Two wrist drives of a robot arm start with the same small gear on the motor shaft: one meshes with a wheel of 108 teeth at 64 mm between centres, the other with one of 74 teeth at 47 mm, both module 1, 20°, and 10 to 11 mm wide. Either motor has a 10 mm shaft that stands 11.5 mm out from its shoulder, with a seat for a 3 mm key and an M4 thread in its end. The gear runs in grease at up to 3,400 rpm, reverses constantly, and may see the motor's full 4.8 N m; 3,000 a year are needed.

Both centre distances leave room for 20 teeth, so one gear serves both drives. At 10 mm pitch radius, 4.8 N m puts 480 N on a tooth. Over 10 mm of width, with a form factor of 0.32, that is 150 MPa in the root, reversing, and the small gear meets each of its teeth far more often than the wheel does. I choose 16MnCr5, case-hardened: a hard flank against wear on a core that stays tough.

The tight place is the keyway. Its roof lies 6.4 mm from the axis and the tooth root 8.75 mm, which leaves a little over 2 mm of steel.

The gear is 12 mm long, so it covers either wheel's full width. It also ends 0.5 mm beyond the shaft, and so the washer under the end screw presses on the gear and not on the shaft. Blanks are turned from bar, broached and hobbed, then hardened, and bore and flanks are ground. Each tooth is 0.04 mm thin for backlash.

The part in CadQuery (millimetres):

```python
"""Motor pinion."""

import math
import cadquery as cq

BACKLASH = 0.04
KEYS = {3: (10, 1.8, 1.4), 4: (12, 2.5, 1.8), 6: (14, 3.5, 2.8)}  # DIN 6885, width: length, depth in the shaft and in the hub

shaft = 10
shoulder = 14
shaft_tip = 25.5
key_width = 3

module = 1
teeth = 20
start, end = shoulder, shaft_tip + 0.5  # for both drives; it starts at the shaft's shoulder
tip = module * (teeth + 2)
edge = 0.3


def polar(radius, angle):
    return radius * math.cos(math.radians(angle)), radius * math.sin(math.radians(angle))


def gear(module, teeth, start, end):
    """Involute spur teeth, 20 degrees, from z = start to end, with a tooth on +x."""
    angle, pitch = math.radians(20), module * teeth / 2
    base, top, root = pitch * math.cos(angle), tip / 2 + 0.1, tip / 2 - 2.25 * module
    low = max(base, root + 0.3 * module)

    def half(r):
        lean = math.acos(base / r)
        return math.degrees((math.pi / 2 - BACKLASH) / teeth + math.tan(angle) - angle - math.tan(lean) + lean)

    flank, step = [low + (top - low) * (k / 4) ** 1.5 for k in range(5)], 360 / teeth
    toe = half(low) + math.degrees(0.18 * module / root)

    profile = cq.Workplane("XY", origin=(0, 0, start)).moveTo(*polar(low, -half(low)))
    for mid in (k * step for k in range(teeth)):
        rise = [polar(r, mid - half(r)) for r in flank]
        fall = [polar(r, mid + half(r)) for r in reversed(flank)]
        profile = (
            profile
            .threePointArc(rise[1], rise[2])
            .threePointArc(rise[3], rise[4])
            .lineTo(*fall[0])
            .threePointArc(fall[1], fall[2])
            .threePointArc(fall[3], fall[4])
            .lineTo(*polar(root, mid + toe))
            .lineTo(*polar(root, mid + step - toe))
            .lineTo(*polar(low, mid + step - half(low)))
        )
    return profile.close().extrude(end - start)


blank = (
    cq.Workplane("XY", origin=(0, 0, start))
    .circle(tip / 2)
    .circle(shaft / 2)
    .extrude(end - start)
    .edges("%CIRCLE")
    .chamfer(edge)
)

# A parallel key on the +x side of a shaft
roof = shaft / 2 + KEYS[key_width][2]
way = cq.Workplane("XY", origin=(0, 0, start)).box(roof, key_width, end - start, centered=(False, True, False))

result = blank.intersect(gear(module, teeth, start, end)).cut(way)
```
